The lower column of a painting robot carries the arm's head and hides the paint pump and cables. Datum: the table's axis at the column's underside, x forward.

- Post below: 208 mm flange, 130 mm pilot 4 high, eight M10 screws from below on 184 mm from 0°, an 8 mm dowel there at 22.5°, 104 mm cable bore.
- Head at z = 720: 270 mm wide; M8 screws driven upward at (-86, ±43) and (-8, ±45); 8 mm pins at (-25, ±106), whose pitch varies by 0.07 mm. Cables rise into it round (28, 0).
- Pump hung from the top at x = -45: 56 mm body, 300 long; M5 on 82 mm at 90°, 180°, 270°. Its valves need access.
- Hose box at (41, 0, 582), facing 10° down: 110 x 130 mm, M5 at ±47, ±57. Its tubes come from inside the column.
- Loads: 700 N m fore and aft, 900 N m sideways.
- 20 a year.

A hollow, curved post with pads, flanges and openings is a cored sand casting. Twenty a year pay for a pattern, not a die. A356 keeps it light, and the wall is 9 mm.

It widens from 128 mm at the waist to the head's 270 mm. The weakest section is at the lower hatch. Counting only the two side walls there, each 100 mm deep, 700 N m gives 700,000 / (2 x 9 x 100² / 6) = 23 MPa, and 900 N m sideways adds 900,000 / (900 x 119) = 8 MPa.

- The foot has 22 mm of metal for the M10 threads.
- The top flange is 18 mm thick, with a bore for the pump and a slot for cables.
- Long keys reach the M8 screws through the foot. The foot's round heel is 214 mm across: at the 208 mm of the post's flange, the two 15 mm key holes at (-86, ±43) would leave a skin of only 0.35 mm at its edge, which would break in drilling. Now 3.3 mm is left.
- One pin hole has a 12 mm counterbore for the collar of a relieved pin, which absorbs the pitch error.
- Two rear hatch openings reach the pump and the cables.

CAD program (CadQuery, mm):

```python
"""Column. Heights are from the floor: the underside, z = 0 in the brief, is at z = 598 here."""

import math
import cadquery as cq

DRAFT = 1.0  # of sand castings, degrees
EDGE = 0.5  # lead-in on bores
PILOT = 4
POST_FLANGE_D = 208
POST_PILOT_D = 130
FOOT_PCD = 184
FOOT_Z = 598
FOOT_HALF, WAIST_HALF, HEAD_HALF = 115, 64, 135
COLUMN_WIDTH = [(FOOT_HALF, 652, 10), (WAIST_HALF, 724, 30), (WAIST_HALF, 835, 500), (118, 1120, 1200), (HEAD_HALF, 1280, 700)]  # corners from the front: half width, height, radius
BAND_BACK = [(-79, 560), (-79, 650), (-78, 740), (-76, 820), (-74, 900), (-69, 1000), (-57, 1100), (-42, 1200), (-28, 1318)]  # x and z, up to the seam
BAND_FRONT = [(8, 1318), (-6, 1210), (-15, 1100), (-18, 1000), (-13, 900), (-2, 815), (13, 758), (38, 715), (80, 683), (135, 665), (200, 659)]  # from the seam to the instep
BAND_R, BAND_ANGLES, BAND_TOE, BAND_TOE_R = 65, (160, -50), 274, 16  # its round end about the shoulder, and its end at the toe
BAND_PROUD, BAND_BEVEL = 2, 2.5
COLUMN_ROWS = [  # the outline from the heel over the head to the toe: x, z, and the arch's fullness across and along
    (-118, 580, 0.8, 0.6), (-127, 640, 0.8, 0.6), (-136, 690, 0.72, 0.6), (-144, 745, 0.66, 0.6), (-151, 800, 0.66, 0.6), (-160, 900, 0.68, 0.6),
    (-164, 1000, 0.68, 0.6), (-162, 1100, 0.68, 0.6), (-154, 1200, 0.66, 0.6), (-140, 1300, 0.64, 0.58), (-129, 1355, 0.62, 0.56), (-106, 1440, 0.62, 0.55),
    (-87, 1490, 0.62, 0.55), (-60, 1545, 0.62, 0.52), (-28, 1600, 0.62, 0.5), (-7, 1635, 0.64, 0.5), (23, 1678, 0.68, 0.5), (57, 1703, 0.72, 0.5),
    (95, 1713, 0.74, 0.52), (146, 1690, 0.78, 0.58), (178, 1648, 0.8, 0.64), (188, 1600, 0.8, 0.66), (173, 1545, 0.8, 0.66), (146, 1490, 0.78, 0.64),
    (120, 1440, 0.74, 0.62), (85, 1355, 0.7, 0.6), (68, 1300, 0.7, 0.6), (40, 1200, 0.74, 0.6), (22, 1100, 0.8, 0.62), (15, 1000, 0.82, 0.62),
    (16, 900, 0.82, 0.62), (25, 815, 0.82, 0.62), (38, 762, 0.82, 0.62), (59, 726, 0.82, 0.62), (94, 700, 0.82, 0.62), (142, 681, 0.82, 0.62),
    (200, 673, 0.82, 0.62), (260, 672, 0.82, 0.62), (283, 668, 0.84, 0.62), (299, 652, 0.86, 0.62), (304, 630, 0.88, 0.62), (304, 580, 0.88, 0.62),
]
HEEL_X, TOE_X, SOLE_Z = -78, 284, 611  # heel and toe are stepped back underneath
HEEL_D = 214  # wider than the post's flange, to leave 3.3 outside the key holes
COLUMN_WALL, FOOT_FLOOR, FOOT_BOSS, FOOT_BORE, SEAM_Z, SEAM_FLANGE = 9, 12, 22, 110, 1318, 18
SEAM_SCREWS = [(x, side * y) for x, y in ((-86, 43), (-8, 45)) for side in (1, -1)]  # a long key reaches them straight through the foot
SEAM_DOWELS = [(-25, 106), (-25, -106)]  # a round dowel, and a diamond pin that bears only across the line between them
DIAMOND_SINK_D = 12
DIAMOND_SINK = 2.3
PUMP_X, RISER_X, RISER_L, RISER_W = -45, 28, 34, 76
HATCHES = {  # seat x and z, lean, width, height
    "upper": (-131, 1215, 5.5, 140, 150),
    "lower": (-117, 726, -8.5, 92, 156),
}
HATCH_LEDGE, HATCH_SEAT, HATCH_GAP = 13, 10, 0.8
HOSE_BOX_AT = (41, 0, 1180)
HOSE_BOX_LEAN = 10
HOSE_BOX_W = 110
HOSE_BOX_H = 130
SHOULDER = cq.Vector(95, 0, 1600)
PUMP_D = 56
PUMP_PCD = 82
PITCH = {3: 0.5, 4: 0.7, 5: 0.8, 6: 1.0, 8: 1.25, 10: 1.5, 12: 1.75}
CLEARANCE = {3: 3.4, 4: 4.5, 5: 5.5, 6: 6.6, 8: 9, 10: 11, 12: 13.5}
UP, DOWN, AHEAD, FAR, NEAR = (cq.Vector(*v) for v in ((0, 0, 1), (0, 0, -1), (1, 0, 0), (0, 1, 0), (0, -1, 0)))
SIDES = (1, -1)


def sin(degrees):
    return math.sin(math.radians(degrees))


def cos(degrees):
    return math.cos(math.radians(degrees))


def tan(degrees):
    return math.tan(math.radians(degrees))


def bolt_circle(pcd, count, first=0):
    return [(pcd / 2 * cos(first + 360 * k / count), pcd / 2 * sin(first + 360 * k / count)) for k in range(count)]


def corners(x, y):
    return [(x, y), (-x, y), (-x, -y), (x, -y)]


def rod(d, at, height):
    return cq.Workplane("XY", origin=at).circle(d / 2).extrude(height)


def block(x0, x1, y0, y1, z0, z1):
    return cq.Workplane("XY").box(x1 - x0, y1 - y0, z1 - z0, centered=False).translate((x0, y0, z0))


def oblong(length, width, radius):
    return cq.Sketch().rect(length, width).vertices().fillet(radius).reset()


def prism(sketch, z0, z1, plane="XY"):
    return cq.Workplane(plane).workplane(offset=z0).placeSketch(sketch).extrude(z1 - z0)


def turned(points, at, way):
    """A round cutter from its radii and depths, going in at a point."""
    cutter = cq.Workplane("XZ").polyline(points).close().revolve(360, (0, 0, 0), (0, 1, 0))
    return cutter.val().moved(cq.Location(cq.Plane(at, normal=way)))


def lead_bore(d, mouth, way, depth):
    """A bore with a lead-in at its mouth."""
    return turned([(0, -0.2), (d / 2 + EDGE + 0.2, -0.2), (d / 2, EDGE), (d / 2, depth), (0, depth)], mouth, way)


def drilled(at, way, d, depth):
    """depth: of the full diameter."""
    return turned([(0, -2), (d / 2, -2), (d / 2, depth + 1), (0, depth + 0.3 * d + 1)], at, way)


def clear(at, way, size, depth):
    return drilled(at, way, CLEARANCE[size], depth)


def tapped(at, way, size, length):
    """length: what the screw needs, or the wall's thickness; the tap goes two pitches further."""
    pitch = PITCH[size]
    d = round(size - pitch + 0.001, 1)
    thread, depth = length + 2 * pitch, length + 4 * pitch
    return turned([(0, -2), (size / 2, -2), (size / 2, thread), (d / 2, thread), (d / 2, depth), (0, depth + 0.3 * d)], at, way)


FOOT_SCREWS, FOOT_DOWEL = bolt_circle(FOOT_PCD, 8), bolt_circle(FOOT_PCD, 1, 22.5)[0]


def even(rows, count):
    """Rows at even steps, on curves that pass through the given ones and never overshoot them."""
    spans = [math.hypot(b[0] - a[0], b[1] - a[1]) for a, b in zip(rows, rows[1:])]
    rates = [[(v - u) / h for u, v in zip(a, b)] for a, b, h in zip(rows, rows[1:], spans)]
    slopes = [rates[0], *([2 * p * q / (p + q) if p * q > 0 else 0 for p, q in zip(a, b)] for a, b in zip(rates, rates[1:])), rates[-1]]
    starts, out = [0], []
    for span in spans:
        starts.append(starts[-1] + span)
    for i in range(count):
        s = i * starts[-1] / (count - 1)
        k = min(sum(start <= s for start in starts), len(spans)) - 1
        t, h = (s - starts[k]) / spans[k], spans[k]
        out.append([(1 + 2 * t) * (1 - t) ** 2 * a + t * (1 - t) ** 2 * h * p + t * t * (3 - 2 * t) * b + t * t * (t - 1) * h * q
                    for a, b, p, q in zip(rows[k], rows[k + 1], slopes[k], slopes[k + 1])])
    return out


def head_band():
    """The band's edge above the seam, in x and z: its back, its round end and its front."""
    centre = cq.Vector(SHOULDER.x, SHOULDER.z, 0)
    nape, middle, chin = (cq.Vector(cos(a), sin(a), 0) for a in (BAND_ANGLES[0], sum(BAND_ANGLES) / 2, BAND_ANGLES[1]))
    return [
        cq.Edge.makeTangentArc(centre + nape * BAND_R, UP.cross(nape), cq.Vector(*BAND_BACK[-1])),
        cq.Edge.makeThreePointArc(centre + chin * BAND_R, centre + middle * BAND_R, centre + nape * BAND_R),
        cq.Edge.makeTangentArc(centre + chin * BAND_R, DOWN.cross(chin), cq.Vector(*BAND_FRONT[0])),
    ]


def band_edge():
    back, end, front = head_band()
    (x, top), (heel_x, low) = BAND_FRONT[-1], BAND_BACK[0]
    instep, bend, drop, toe, heel = (
        cq.Vector(*p) for p in ((x, top), (BAND_TOE - BAND_TOE_R, top), (BAND_TOE, top - BAND_TOE_R), (BAND_TOE, low), (heel_x, low))
    )
    return cq.Wire.assembleEdges([
        back,
        end,
        front,
        cq.Edge.makeSpline([cq.Vector(*p) for p in BAND_BACK], tangents=[FAR, back.tangentAt(1) * -1]),
        cq.Edge.makeSpline([cq.Vector(*p) for p in BAND_FRONT], tangents=[front.tangentAt(1), AHEAD]),
        cq.Edge.makeLine(instep, bend),
        cq.Edge.makeTangentArc(bend, AHEAD, drop),
        cq.Edge.makeLine(drop, toe),
        cq.Edge.makeLine(toe, heel),
    ])


BAND = band_edge()
BAND_POINTS = [(edge, k / 100, edge.positionAt(k / 100)) for edge in BAND.Edges() for k in range(101)]  # each with its curve and its place on it


def nearest_on_band(x, z):
    """The point of the band's edge nearest to x and z."""
    at = cq.Vector(x, z, 0)
    found = []
    # two starts, as the nearest may be where two curves meet
    for edge, place, _ in sorted(BAND_POINTS, key=lambda p: (p[2] - at).Length)[:2]:
        low, high = max(place - 0.01, 0), min(place + 0.01, 1)
        for _ in range(42):
            third = (high - low) / 3
            if (edge.positionAt(low + third) - at).Length < (edge.positionAt(high - third) - at).Length:
                high -= third
            else:
                low += third
        found.append(edge.positionAt((low + high) / 2))
    return min(found, key=lambda p: (p - at).Length)


def column_width(wall):
    """The outline from the front, in y and z, of the far half."""
    bottom, top = FOOT_Z - 60, SHOULDER.z + 130
    points = [(-30, bottom), (FOOT_HALF, bottom), *((half, z) for half, z, _ in COLUMN_WIDTH), (HEAD_HALF, top), (-30, top)]
    width = cq.Face.makeFromWires(cq.Wire.makePolygon([cq.Vector(*p) for p in points], close=True))
    for half, z, radius in COLUMN_WIDTH:
        corner = min(width.Vertices(), key=lambda v: math.hypot(v.X - half, v.Y - z))
        width = width.fillet2D(radius, [corner])
    if wall:
        width = cq.Face.makeFromWires(width.outerWire().offset2D(-wall, "arc")[0])
    return width


def half_width(z, width):
    line = cq.Edge.makeLine(cq.Vector(0, z, 0), cq.Vector(300, z, 0))
    return max(v.X for v in width.intersect(line).Vertices())


def column_arch(x, z, full, reach, wall, width):
    """From the parting, with draft, to the nearest point of each band's edge, and up its bevel."""
    def beside(point, lift=0):
        return point + FAR * (half_width(point.z, width) + lift)

    nearest = nearest_on_band(x, z)
    edge, tip = cq.Vector(nearest.x, 0, nearest.y), cq.Vector(x, 0, z)
    out = (tip - edge).normalized()
    tip, edge = tip - out * wall, edge - out * (wall * 0.6)
    foot = edge + out * BAND_BEVEL
    half, knee = min(half_width(p.z, width) for p in (tip, foot)), (tip - foot) * reach
    arch = [tip, tip + (FAR - out * tan(1.5 * DRAFT)) * (full * half), beside(foot + knee, -BAND_PROUD - knee.Length * tan(6)), beside(foot, -BAND_PROUD)]
    bevel = [arch[-1], beside(edge - out * (9 - wall / 3), 11)]
    near_arch, near_bevel = ([cq.Vector(p.x, -p.y, p.z) for p in points] for points in (arch, bevel))
    return cq.Wire.assembleEdges([
        cq.Edge.makeBezier(arch),
        *cq.Wire.makePolygon([*bevel, *near_bevel[::-1]]).Edges(),
        cq.Edge.makeBezier(near_arch),
    ])


def column_body(wall=0):
    """The column, running on past the seam; with a wall, the room inside it."""
    rows = even(COLUMN_ROWS, 190)
    crown = max(range(len(rows)), key=lambda k: rows[k][1])
    runs = [[row for row in run if row[1] < SEAM_Z + 60] for run in (rows[:crown], rows[crown:])]
    width = column_width(wall)

    band = cq.Face.makeFromWires(BAND.offset2D(-4 - wall / 2, "arc")[0])
    band = band.moved(cq.Location(cq.Plane((0, 200, 0), (1, 0, 0), (0, -1, 0))))
    body = cq.Workplane(obj=cq.Solid.extrudeLinear(band, cq.Vector(0, -400, 0)))
    for run in runs:
        body = body.union(cq.Solid.makeLoft([column_arch(*row, wall, width) for row in run]))

    front = width.moved(cq.Location(cq.Plane((-200, 0, 0), (0, 1, 0), (1, 0, 0))))
    side = cq.Workplane(obj=cq.Solid.extrudeLinear(front, cq.Vector(600, 0, 0)))
    side = side.intersect(block(-200, 400, 0, 200, FOOT_Z - 8, SEAM_Z + 8))
    return body.intersect(side.union(side.mirror("XZ")))


def hatch_seat(which):
    x, z, lean, _, _ = HATCHES[which]
    return cq.Plane((x, 0, z), NEAR, (-cos(lean), 0, sin(lean)))


def hatch_plan(which, grow=0):
    width, height = HATCHES[which][3:]
    return oblong(width + 2 * grow, height + 2 * grow, 10 + max(grow, 0))


def hatch_screws(which):
    return [(0, side * (HATCHES[which][4] / 2 - 7), 0) for side in SIDES]


def hatch_holes(which):
    seat = hatch_seat(which)
    return [tapped(seat.toWorldCoords(p), seat.zDir * -1, 4, HATCH_SEAT) for p in hatch_screws(which)]


def hatch_ledge(which):
    return prism(hatch_plan(which, COLUMN_WALL), -HATCH_SEAT, 60, hatch_seat(which))


def hatch_opening(which):
    return prism(hatch_plan(which, HATCH_GAP), 0, 60, hatch_seat(which)).union(prism(hatch_plan(which, -HATCH_LEDGE), -HATCH_SEAT - 2, 1, hatch_seat(which)))


HOSE_BOX_SEAT = cq.Plane(HOSE_BOX_AT, FAR, (cos(HOSE_BOX_LEAN), 0, -sin(HOSE_BOX_LEAN)))
HOSE_BOX_SCREWS = corners(HOSE_BOX_W / 2 - 8, HOSE_BOX_H / 2 - 8)
PUMP_SCREWS = bolt_circle(PUMP_PCD, 4)[1:]  # the motor's bushing stands over the fourth place
COLUMN_STUD_SEATS = [drilled((*p, SEAM_Z), DOWN, 15, 4) for p in SEAM_SCREWS]
COLUMN_THROUGH_HOLES = [
    *(clear((*p, SEAM_Z), DOWN, 8, SEAM_FLANGE) for p in SEAM_SCREWS),
    *(drilled((*p, FOOT_Z), UP, 15, FOOT_BOSS) for p in SEAM_SCREWS[:2]),  # the other two stand over the foot's bore
]
COLUMN_FOOT_HOLES = [*(tapped((*p, FOOT_Z), UP, 10, FOOT_BOSS) for p in FOOT_SCREWS), drilled((*FOOT_DOWEL, FOOT_Z), UP, 8, 13)]
COLUMN_TOP_HOLES = [
    *(drilled((*p, SEAM_Z), DOWN, 8, SEAM_FLANGE) for p in SEAM_DOWELS),
    *(tapped((PUMP_X + x, y, SEAM_Z), DOWN, 5, SEAM_FLANGE) for x, y in PUMP_SCREWS),
]
COLUMN_SIDE_HOLES = [
    *(hole for which in HATCHES for hole in hatch_holes(which)),
    *(tapped(HOSE_BOX_SEAT.toWorldCoords((*p, 0)), HOSE_BOX_SEAT.zDir * -1, 5, 10) for p in HOSE_BOX_SCREWS),
]


def hose_box_plan(grow=0):
    return oblong(HOSE_BOX_W + 2 * grow, HOSE_BOX_H + 2 * grow, 8)


def hose_window():
    return oblong(HOSE_BOX_W - 44, HOSE_BOX_H - 44, 12)


def riser_plan():
    return oblong(RISER_L, RISER_W, 12)


def sole_plan():
    """The foot's underside: the round heel behind, on the post's flange, and a flat out to the toe."""
    return (
        cq.Sketch()
        .push([((TOE_X + HEEL_X) / 2, 0)])
        .rect(TOE_X - HEEL_X, 2 * FOOT_HALF + 12)
        .reset()
        .vertices()
        .fillet(4)
        .reset()
        .circle(HEEL_D / 2)
        .clean()
        .reset()
        .vertices(cq.selectors.BoxSelector((HEEL_X - 0.01, -HEEL_D / 2, -1), (HEEL_X + 0.01, HEEL_D / 2, 1)))
        .fillet(12)
        .reset()
    )


def column_room():
    room = (
        column_body(wall=COLUMN_WALL)
        .intersect(block(-200, 400, -150, 150, FOOT_Z + FOOT_FLOOR, SEAM_Z - SEAM_FLANGE))
        .cut(rod(POST_FLANGE_D, (0, 0, FOOT_Z), FOOT_BOSS))
    )
    for x0, x1 in ((-200, 0), (TOE_X - COLUMN_WALL, 400)):
        room = room.cut(block(x0, x1, -150, 150, FOOT_Z, FOOT_Z + FOOT_BOSS))
    for which in HATCHES:
        room = room.cut(hatch_ledge(which))
    return room.cut(prism(hose_box_plan(2), -18, 20, HOSE_BOX_SEAT))


def column_skin():
    return (
        column_body()
        .intersect(block(-200, 400, -150, 150, FOOT_Z, SEAM_Z))
        .union(prism(hose_box_plan(), -15, 0, HOSE_BOX_SEAT))
    )


column = column_skin().cut(column_room())
for which in HATCHES:
    column = column.cut(hatch_opening(which))
column = (
    column.cut(prism(hose_window(), -22, 1, HOSE_BOX_SEAT))
    .cut(block(-200, 400, -150, 150, FOOT_Z - 1, SOLE_Z).cut(prism(sole_plan(), FOOT_Z - 2, SOLE_Z + 1)))
    .cut(cq.Workplane(obj=lead_bore(POST_PILOT_D, (0, 0, FOOT_Z), UP, PILOT + 1)))
    .cut(rod(FOOT_BORE, (0, 0, FOOT_Z), FOOT_BOSS + 1))
    .cut(cq.Workplane(obj=lead_bore(PUMP_D + 0.5, (PUMP_X, 0, SEAM_Z), DOWN, SEAM_FLANGE + 1)))
    .cut(prism(riser_plan(), SEAM_Z - SEAM_FLANGE - 1, SEAM_Z).translate((RISER_X, 0, 0)))
    .cut(rod(DIAMOND_SINK_D, (*SEAM_DOWELS[1], SEAM_Z - DIAMOND_SINK), DIAMOND_SINK + 1))
)
holes = COLUMN_STUD_SEATS + COLUMN_THROUGH_HOLES + COLUMN_FOOT_HOLES + COLUMN_TOP_HOLES + COLUMN_SIDE_HOLES

result = cq.Workplane(obj=column.val().cut(*holes).clean())
```
